A small motor lies at right angles to a drone's rotor shaft. I need the gear on that shaft which its pinion drives. The motor turns at 44,800 rpm and the rotor should turn at 8,400; peak torque at the rotor is 4.5 mN m.

Take the point where the two axes cross as datum, z up along the rotor shaft.

- Pinion: nylon (PA6), 9 teeth, module 0.3, 20°, profile shift 0.25, radius 1.68 outside and 1.05 at the root. It spans 6.3 to 8.7 from the rotor axis. The gear meshes from above.
- Shaft: steel, 1.5 across, knurled where the gear sits; the gear must not slip or creep along it.
- A bronze thrust face, 5 across, lies at z 4.2. Rotor lift of 0.5 N pushes the gear up against it.
- The housing leaves a radius of 8.8. Its mouldings scatter by about a tenth, and the mesh must never bind.

Quantity: 800,000 a year. It should be light and run dry.

44,800 / 8,400 is 5.33, so nine pinion teeth call for 48. A crown gear turns the drive through the right angle directly. Acetal runs dry against the pinion and the bronze, and moulding forms the teeth at no extra cost.

The teeth lie between radii 7.1 and 8.1. Rolling speed changes with radius, so each tooth's section changes along its length to match the pinion. The load is 4.5 / 7.6 = 0.6 N. On one tooth 0.63 deep and about 0.8 thick at its root, that makes about 3.5 MPa.

For the scatter, the teeth stand 0.08 off their true depth and are cut 0.08 thinner for backlash. Tips and roots clear the pinion by 0.18.

The hub is 3.5 across and 5 long, which gives the knurl a long grip in a bore of 1.485. Its top stops 0.01 under the thrust face. Between hub and rim a web 0.95 thick is opened into five windows, with spokes 1.3 wide, to save weight.

The part in build123d (millimetres):

```python
"""Crown gear. The two axes cross at z = 5.6 (MOTOR_Z) here, not at the origin."""

import math
from build123d import *

WALL = 0.95
MOTOR_Z = 5.6
MODULE, PINION_TEETH, CROWN_TEETH, SHIFT, BACKLASH = 0.3, 9, 48, 0.25, 0.08
MESH_GAP = 0.08  # the crown stands so far off its true depth, for the play and scatter of the housing's mouldings
PINION_R = 1.68
PINION_ROOT = 1.05
BUSH_LIP = 0.4
UPPER_BUSH_Z = 10.2
FLOAT_UP = 0.01
CROWN_FACE, CROWN_HUB = (7.1, 8.1), (3.5, 4.8, UPPER_BUSH_Z - BUSH_LIP - FLOAT_UP)  # radii of the teeth; the hub's diameter, from z, to z
CROWN_WINDOWS, SPOKES, SPOKE_W = (2.3, 6.6), 5, 1.3  # from radius, to radius
SHAFT_D = 1.5
LIGHT_PRESS = 0.015


def spot(u, v, w, along="z"):
    """A point of a sketch that lies across that axis at w: (x, y) across z, (x, z) across y, (y, z) across x."""
    return Vector(*{"z": (u, v, w), "y": (u, w, v), "x": (w, u, v)}[along])


def outline(corners, w, along="z", blend=False):
    """A closed wire through corners (u, v, radius). With blend, the third number is how far a smooth blend reaches along each edge."""
    points, ends = [spot(c[0], c[1], w, along) for c in corners], []
    for k, (c, p) in enumerate(zip(corners, points)):
        a, b, r = points[k - 1] - p, points[(k + 1) % len(points)] - p, c[2] if len(c) > 2 else 0
        half = math.radians(a.get_angle(b)) / 2
        back, on = (min(r, 0.45 * a.length), min(r, 0.45 * b.length)) if blend else (r / math.tan(half),) * 2
        start, end = p + a.normalized() * back, p + b.normalized() * on
        if not r:
            ends.append((p, p, None))
        elif blend:
            ends.append((start, end, Edge.make_bezier(start, p, end)))
        else:
            ends.append((start, end, Edge.make_three_point_arc(start, p + (a.normalized() + b.normalized()).normalized() * (r / math.sin(half) - r), end)))
    edges = []
    for (_, end, arc), (start, _, _) in zip(ends, ends[1:] + ends[:1]):
        edges += [arc] * bool(arc) + ([Edge.make_line(end, start)] if (start - end).length > 1e-5 else [])
    return Wire(edges)


def stack(levels, along="z"):
    """A solid ruled through (w, corners)."""
    return Solid.make_loft([outline(corners, w, along) for w, corners in levels], ruled=True)


PITCH_R = MODULE * PINION_TEETH / 2
BASE_R = PITCH_R * math.cos(math.radians(20))


def half_tooth(r):
    """Half the angle that a pinion's tooth takes at that radius, without backlash."""
    involute = lambda a: math.tan(a) - a
    return (math.pi / 2 + 2 * SHIFT * math.tan(math.radians(20))) / PINION_TEETH + involute(math.radians(20)) - involute(math.acos(min(BASE_R / r, 1)))


CROWN_BASE = MOTOR_Z + MESH_GAP
CROWN_TIP, CROWN_ROOT = CROWN_BASE + PINION_ROOT + 0.1, CROWN_BASE + PINION_R + 0.1


def crown_tooth(radius):
    """At each radius a tooth is the rack that meshes with the pinion at that radius's speed."""
    rolling = radius * PINION_TEETH / CROWN_TEETH
    slope = math.tan(math.acos(BASE_R / rolling))
    half = lambda z: math.pi * radius / CROWN_TEETH - rolling * half_tooth(rolling) + (z - CROWN_BASE - rolling) * slope - BACKLASH / 2
    top = CROWN_ROOT + 0.02
    return [(-half(CROWN_TIP), CROWN_TIP), (half(CROWN_TIP), CROWN_TIP), (half(top), top), (-half(top), top)]


d, z0, z1 = CROWN_HUB
bore = (SHAFT_D - LIGHT_PRESS) / 2
tooth = stack([(r, crown_tooth(r)) for r in CROWN_FACE], "x").rotate(Axis.Z, 180 / CROWN_TEETH)
with BuildPart() as gear:
    with BuildSketch(Plane.XZ):
        Polygon((bore + 0.2, z0), (d / 2 - 0.1, z0), (d / 2, CROWN_ROOT), (CROWN_FACE[1] + 0.1, CROWN_ROOT), (CROWN_FACE[1] + 0.1, CROWN_ROOT + WALL), (d / 2, CROWN_ROOT + WALL),
                (d / 2 - 0.05, z1), (bore + 0.2, z1), (bore, z1 - 0.3), (bore, z0 + 0.3), align=None)
    revolve(axis=Axis.Z)
    with PolarLocations(0, CROWN_TEETH):
        add(tooth)
    with BuildSketch(Plane.XY.offset(CROWN_ROOT)) as windows:
        Circle(CROWN_WINDOWS[1])
        Circle(CROWN_WINDOWS[0], mode=Mode.SUBTRACT)
        with PolarLocations(0, SPOKES):
            Rectangle(CROWN_FACE[1], SPOKE_W, align=(Align.MIN, Align.CENTER), mode=Mode.SUBTRACT)
        fillet(windows.vertices(), 0.5)
    extrude(amount=WALL, mode=Mode.SUBTRACT)

result = gear.part
```
